- First arm of a palletizing robot, from shoulder to elbow.
- Datum: shoulder axis; x forward, y left, z toward the elbow.
- Drive: reducer output facing y = 150, 250 mm spigot, 18 M12 screws on a 205 mm circle. Peak 11,100 N m.
- Elbow at z 1,250: the next arm is 220 mm wide. Two 90 mm stubs enter from outside; their flanges seat at y ±165 with six M10 on a 118 mm circle.
- Balancer: a 40 mm pin at x −140, z 0 takes an eye 40 mm wide, centred on y 98, pulling away from the elbow with up to 44 kN, which gives 5,900 N m about the shoulder axis.
- Two end buffers meet the arm on its right, 305 mm from the axis, at y −116 to −166 and −207 to −257. Three more, side by side from y −109 to 133, meet its front at z 129 to 179 when it leans fully forward.
- The arm's back carries a buffer for the next arm's tail, on two M8 screws 52 mm apart across the arm, centred on y −90, z 975; its seat looks back and 16° toward the elbow.
- Within radius 240, the shoulder's cheeks leave y ±170. On the right, the next arm's crank turns on the same axis; its hub, 294 mm across, takes the room from y −107 outward.
- A 10 mm pin through the right cheek, at x 0, z 218, finds the arm's zero.
- An 18 mm cable bundle runs from foot to elbow, clipped and earthed inside.
- 400 a year; dusty hall.

The arm is bent by the drive's 11,100 N m and the balancer's 5,900 N m together, and it has to hide a cable. A hollow box does both. Ductile iron, sand-cast with cores, gives the box, fork and lugs in one piece.

Walls are 12 mm along the shaft and thicker at the foot. Beside the hand hole, the worst place with the cable slot, the stress stays below about 30 MPa, so the size serves stiffness.

The foot carries a round hub with a 4 mm pilot for the reducer. Behind it two lugs hold the balancer's pin on both sides of the eye. At the top the box opens into a fork, 230 mm inside, which leaves 5 mm each side of the next arm.

One hollow boss on the right, 104 mm across, meets both buffers. The cable enters by an 80 mm slot in the foot; a hand hole behind gives access to its lower clip and earth screw. Hub and elbow are machined from one zero, since their distance sets the linkage.

The model, in CadQuery:

```python
"""Lower arm."""

import math
import cadquery as cq

X, Y, Z = cq.Vector(1, 0, 0), cq.Vector(0, 1, 0), cq.Vector(0, 0, 1)
ORIGIN = cq.Vector(0, 0, 0)


def polar(length, angle):
    return length * math.cos(math.radians(angle)), length * math.sin(math.radians(angle))


LOWER_ARM = 1250
STOCK = 3  # on machined faces of castings
LEAD_IN = 0.8
PITCH = {3: 0.5, 4: 0.7, 5: 0.8, 6: 1, 8: 1.25, 10: 1.5, 12: 1.75, 16: 2, 20: 2.5, 24: 3}
TAP_DRILL = {3: 2.5, 4: 3.3, 5: 4.2, 6: 5, 8: 6.8, 10: 8.5, 12: 10.2, 16: 14, 20: 17.5, 24: 21}
BUFFER_L = 80
BUFFER_W = 50
BUFFER_SCREWS = (-26, 26)
ZERO_D = 10
ARM_ZERO = 218
OUTPUT_Y, OUTPUT_D, OUTPUT_CIRCLE, OUTPUT_SCREWS = 150, 250, 205, 18
HUB_D, PILOT = 290, 4
FORK_IN = 115
FORK_OUT = 165
STUB_FLANGE_D = 144
STUB_D = 90
STUB_CIRCLE = 118
LOWER_ARM_WALL = 12
COVER_L = 180
COVER_W = 104
TRUNNION = cq.Vector(-330, 98, 850)
BALANCER_CRANK = 140  # pin behind the shoulder axis
NEEDLE_BEARING = (40, 62, 22)
BRANCH_D = 18


def facing(at, way):
    """The plane through a point whose z looks along way."""
    return cq.Plane(at, X if abs(way.x) < 1e-6 else Y, way)


def ring(at, way, circle, count, start=0.0):
    return [facing(at, way).toWorldCoords((*polar(circle / 2, start + 360 * k / count), 0)) for k in range(count)]


def outline(corners):
    """A sketch through corners (u, v, radius)."""
    points = [corner[:2] for corner in corners]
    sketch = cq.Sketch().polygon([*points, points[0]])
    for u, v, radius in corners:
        if radius:
            sketch = sketch.vertices(cq.selectors.NearestToPointSelector((u, v, 0))).fillet(radius).reset()
    return sketch


def oblong(u0, u1, v0, v1, radius):
    return [(u0, v0, radius), (u1, v0, radius), (u1, v1, radius), (u0, v1, radius)]


def slab(axis, start, end, corners, edge=0):
    """An outline extruded from start to end along an axis, with rounded edges.
    The outline shows y and z, x and z, or x and y."""
    plane, offset = {"x": ("YZ", start), "y": ("XZ", -end), "z": ("XY", start)}[axis]
    body = cq.Workplane(plane).workplane(offset=offset).placeSketch(outline(corners)).extrude(end - start)
    if edge:
        body = body.faces(f"<{axis.upper()} or >{axis.upper()}").edges().fillet(edge)
    return body


def placed(frame, body):
    return cq.Workplane(obj=body.val().moved(cq.Location(frame)))


def spun(at, way, points):
    """A half section (radius, height) revolved about way."""
    return placed(facing(at, way), cq.Workplane("XZ").polyline(points).close().revolve(360, (0, 0, 0), (0, 1, 0)))


def drum(at, way, d, start, end, edge=0):
    body = cq.Workplane(facing(at, way)).workplane(offset=start).circle(d / 2).extrude(end - start)
    return body.edges("%CIRCLE").fillet(edge) if edge else body


def eased(rows, count):
    """Rows at even steps, on curves that pass through the given rows and never overshoot them."""
    steps = [math.hypot(b[0] - a[0], max(abs(v - u) for u, v in zip(a[1:5], b[1:5]))) for a, b in zip(rows, rows[1:])]
    rates = [[(v - u) / h for u, v in zip(a, b)] for a, b, h in zip(rows, rows[1:], steps)]
    slopes = [rates[0], *([2 * p * q / (p + q) if p * q > 0 else 0 for p, q in zip(a, b)] for a, b in zip(rates, rates[1:])), rates[-1]]
    out = []
    for i in range(count):
        s, k = i * sum(steps) / (count - 1), 0
        while k < len(steps) - 1 and s > steps[k]:
            s, k = s - steps[k], k + 1
        t, h = s / steps[k], steps[k]
        out.append([(1 + 2 * t) * (1 - t) ** 2 * a + t * (1 - t) ** 2 * h * p + t * t * (3 - 2 * t) * b + t * t * (t - 1) * h * q
                    for a, b, p, q in zip(rows[k], rows[k + 1], slopes[k], slopes[k + 1])])
    return out


def rounded_section(z, u0, u1, v0, v1, r0, r1):
    """A rectangle at height z whose corners have radius r0 at u0 and r1 at u1."""
    centres = [(u1 - r1, v1 - r1, r1), (u0 + r0, v1 - r0, r0), (u0 + r0, v0 + r0, r0), (u1 - r1, v0 + r1, r1)]
    arcs = [cq.Edge.makeThreePointArc(*(cq.Vector(u, v, z) + cq.Vector(*polar(r, 90 * k + turn), 0) for turn in (0, 45, 90)))
            for k, (u, v, r) in enumerate(centres)]
    return cq.Wire.assembleEdges([edge for a, b in zip(arcs, arcs[1:] + arcs[:1]) for edge in (a, cq.Edge.makeLine(a.endPoint(), b.startPoint()))])


def lofted(rows, wall=0, count=16):
    """A flowing body through rows (height, u0, u1, v0, v1, r0, r1); with wall, the room inside it."""
    rows = [(s, u0 + wall, u1 - wall, v0 + wall, v1 - wall, max(r0 - wall, 6), max(r1 - wall, 6)) for s, u0, u1, v0, v1, r0, r1 in rows]
    return cq.Workplane(obj=cq.Solid.makeLoft([rounded_section(*row) for row in eased(rows, count)]))


def seat(at, way, d, depth):
    """The tool for a fitted bore with a lead-in."""
    mouth = d / 2 + LEAD_IN
    return spun(at, way, [(0, 0.5), (mouth, 0.5), (mouth, 0), (d / 2, -LEAD_IN), (d / 2, -depth), (0, -depth)])


def drilled(spots, way, d, depth, mouth):
    """The tools for drilled holes, depth to the end of the full diameter."""
    hole = [(0, 0.5), *mouth, (d / 2, -depth), (0, -depth - 0.3 * d)]
    return [spun(spot, way, hole).val() for spot in spots]


def tapped(spots, way, size, thread, depth=0):
    d = TAP_DRILL[size]
    return drilled(spots, way, d, depth or thread + 3 * PITCH[size], [(size / 2, 0.5), (size / 2, -thread), (d / 2, -thread)])


def doweled(spots, way, d, depth):
    return drilled(spots, way, d, depth, [(d / 2, 0.5)])


def clip_middle(at, way):
    """The middle of a harness clip whose screw stands at a point and whose bundle runs along z."""
    return cq.Plane(at, Z, way).toWorldCoords((0, BRANCH_D / 4 + 5, 0))


SIDE_BOSS, SIDE_BOSS_D = cq.Vector(56, 0, 300), 104

LOWER_ARM_ROWS = [(-150, -90, 146, -102, 128, 14, 14), (40, -90, 146, -102, 128, 16, 16), (220, -76, 140, -104, 124, 24, 24), (480, -52, 134, -126, 118, 28, 28),
                  (780, -50, 134, -132, 124, 28, 28), (1060, -52, 138, -158, 158, 22, 22), (1200, -78, 138, -162, 162, 12, 12), (1340, -84, 138, -162, 162, 12, 12)]
ELBOW = Z * LOWER_ARM
BALANCER_PIN = cq.Vector(-BALANCER_CRANK, 38, 0)
BACK_WAY = cq.Vector(-math.cos(math.radians(16)), 0, math.sin(math.radians(16)))
BACK_SEAT = facing(cq.Vector(-73, -90, 975), BACK_WAY)  # the upper arm's tail meets its buffer when the arms stretch
LOWER_ARM_COVER = cq.Plane(cq.Vector(-64, -4, 470), Z, -X)
LOWER_ARM_CLIPS = [(cq.Vector(70, -24, 440), -X), (cq.Vector(-18, 20, 1010), X)]
LOWER_ARM_TOOLING = ((-40, 190), (110, 190), (-12, 700), (96, 700), (-32, 1135), (105, 1110))
LOWER_ARM_EARTH = cq.Vector(70, -30, 520)

# The casting
side_view = [(-120, 40, 0), (-84, -40, 30), (-30, -142, 60), (150, -142, 140), (150, 1110, 200), (70, LOWER_ARM + 82, 84), (-92, LOWER_ARM + 82, 84), (-92, 1000, 0)]
lug = [(-60, -46, 0), (-BALANCER_CRANK - 44, -46, 42), (-BALANCER_CRANK - 44, 30, 42), (-60, 150, 0)]

# a hand hole with a raised rim
window_rim = slab("z", -26, STOCK, oblong(-COVER_L / 2, COVER_L / 2, -COVER_W / 2, COVER_W / 2, 12)).faces(">Z").edges().chamfer(STOCK + LEAD_IN)
window = slab("z", -34, 10, oblong(20 - COVER_L / 2, COVER_L / 2 - 20, 12 - COVER_W / 2, COVER_W / 2 - 12, 20))

back_pad = placed(BACK_SEAT, slab("z", -40, 0, oblong(-BUFFER_L / 2 - 1, BUFFER_L / 2 + 1, -BUFFER_W / 2 - 6, BUFFER_W / 2 + 6, 6)))
back_pad = back_pad.intersect(slab("x", -100, -42, oblong(-200, 0, 900, 1050, 0)))

arm = (
    lofted(LOWER_ARM_ROWS, count=22)
    .intersect(slab("y", -300, 300, side_view))
    .union(drum(SIDE_BOSS, -Y, SIDE_BOSS_D, 96, 240, 8))
    .cut(lofted([(130, -84, 143, -103, 126, 22, 22), *LOWER_ARM_ROWS[2:6]], LOWER_ARM_WALL))
    .union(drum(SIDE_BOSS, -Y, 130, 80, 102, 6))  # thickens the wall under the boss
    .cut(drum(SIDE_BOSS, -Y, 72, 60, 224, 12))
    .cut(slab("x", -200, 200, oblong(-FORK_IN, FORK_IN, 1080, 1500, 50)))
    .cut(slab("x", 20, 200, [(-FORK_IN + 1, 1200, 0), (-108, 880, 60), (108, 880, 60), (FORK_IN - 1, 1200, 0)]))
    .cut(slab("z", 1000, 1200, oblong(-32, 60, -90, 90, 16)))
    .cut(slab("x", -200, 200, oblong(-58, 22, -300, 105, 38)))  # cable slot
    .cut(slab("y", -86, 106, [(-68, 160, 0), (-72, -30, 30), (-20, -122, 45), (128, -122, 120), (126, 160, 0)], edge=14))
    .cut(slab("y", TRUNNION.y - 29, 140, [(-200, 60, 0), (-87, 60, 20), (-87, -70, 40), (-55, -200, 0), (-200, -200, 0)]))  # way of the balancer's rod
    .union(drum(ORIGIN, Y, HUB_D + 4, TRUNNION.y + 28, OUTPUT_Y + PILOT + STOCK))
    .union(slab("y", BALANCER_PIN.y + 2, TRUNNION.y - 22, lug, edge=6))
    .union(slab("y", TRUNNION.y + 22, OUTPUT_Y - 1, lug, edge=5))
    .union(drum(BALANCER_PIN, Y, 72, -STOCK, 10))
    .union(drum(ELBOW, Y, STUB_FLANGE_D + 6, FORK_IN + 10, FORK_OUT + STOCK))
    .union(drum(ELBOW, -Y, STUB_FLANGE_D + 6, FORK_IN + 10, FORK_OUT + STOCK))
    .union(placed(LOWER_ARM_COVER, window_rim))
    .cut(placed(LOWER_ARM_COVER, window))
    .union(back_pad)  # pad on the back
    .union(drum(clip_middle(*LOWER_ARM_CLIPS[0]), X, 44, 0, 58))
    .union(drum(LOWER_ARM_EARTH, X, 24, 0, 58))
    .union(drum(clip_middle(*LOWER_ARM_CLIPS[1]), -X, 44, 0, 27))
)

# Machined faces and bores
hub = Y * (OUTPUT_Y + PILOT)
left, right = ELBOW + Y * FORK_OUT, ELBOW - Y * FORK_OUT
cover_face = slab("z", 0, STOCK + 1, oblong(-COVER_L / 2 - 13, COVER_L / 2 + 13, -COVER_W / 2 - 13, COVER_W / 2 + 13, 25))
arm = (
    arm.cut(placed(LOWER_ARM_COVER, cover_face), clean=False)
    .cut(drum(hub, Y, HUB_D + 8, 0, STOCK + 1), clean=False)
    .cut(drum(left, Y, STUB_FLANGE_D + 12, 0, STOCK + 1), clean=False)
    .cut(drum(right, -Y, STUB_FLANGE_D + 12, 0, STOCK + 1), clean=False)
    .cut(drum(BALANCER_PIN, -Y, 76, 0, STOCK + 1), clean=False)
    .cut(seat(hub, Y, OUTPUT_D, PILOT), clean=False)
    .cut(seat(left, Y, STUB_D, FORK_OUT - FORK_IN + 5), clean=False)
    .cut(seat(right, -Y, STUB_D, FORK_OUT - FORK_IN + 5), clean=False)
    .cut(seat(BALANCER_PIN, -Y, NEEDLE_BEARING[0], 116), clean=False)
)

# Drilled holes
cover_spots = [LOWER_ARM_COVER.toWorldCoords((u * (COVER_L / 2 - 11), v * (COVER_W / 2 - 11), 0)) for u in (-1, 1) for v in (-1, 1)]
holes = [
    *tapped(ring(Y * OUTPUT_Y, Y, OUTPUT_CIRCLE, OUTPUT_SCREWS, 10), Y, 12, 23, 25.7),  # output screws
    *tapped(ring(left, Y, STUB_CIRCLE, 6), Y, 10, 23),  # stub screws
    *tapped(ring(right, -Y, STUB_CIRCLE, 6), -Y, 10, 23),
    *tapped(ring(BALANCER_PIN, -Y, 56, 3), -Y, 6, 13),  # balancer pin screws
    *tapped(cover_spots, -X, 6, 12),  # cover screws
    *tapped([LOWER_ARM_EARTH], -X, 6, 13),  # earth thread
    *tapped([BACK_SEAT.toWorldCoords((u, 0, 0)) for u in BUFFER_SCREWS], BACK_WAY, 8, 13),  # buffer
    *doweled([Z * ARM_ZERO - Y * 105], -Y, ZERO_D, 18),  # zero hole
    *tapped([LOWER_ARM_CLIPS[0][0]], -X, 6, 11),  # clip thread, foot
    *tapped([LOWER_ARM_CLIPS[1][0]], X, 6, 11),  # clip thread, head
    *tapped([cq.Vector(x, 162, z) for x, z in LOWER_ARM_TOOLING], Y, 8, 76),  # tooling holes, left
    *tapped([cq.Vector(x, -162, z) for x, z in LOWER_ARM_TOOLING], -Y, 8, 78),  # tooling holes, right
]

result = arm.cut(cq.Workplane().newObject(holes), clean=False)
```
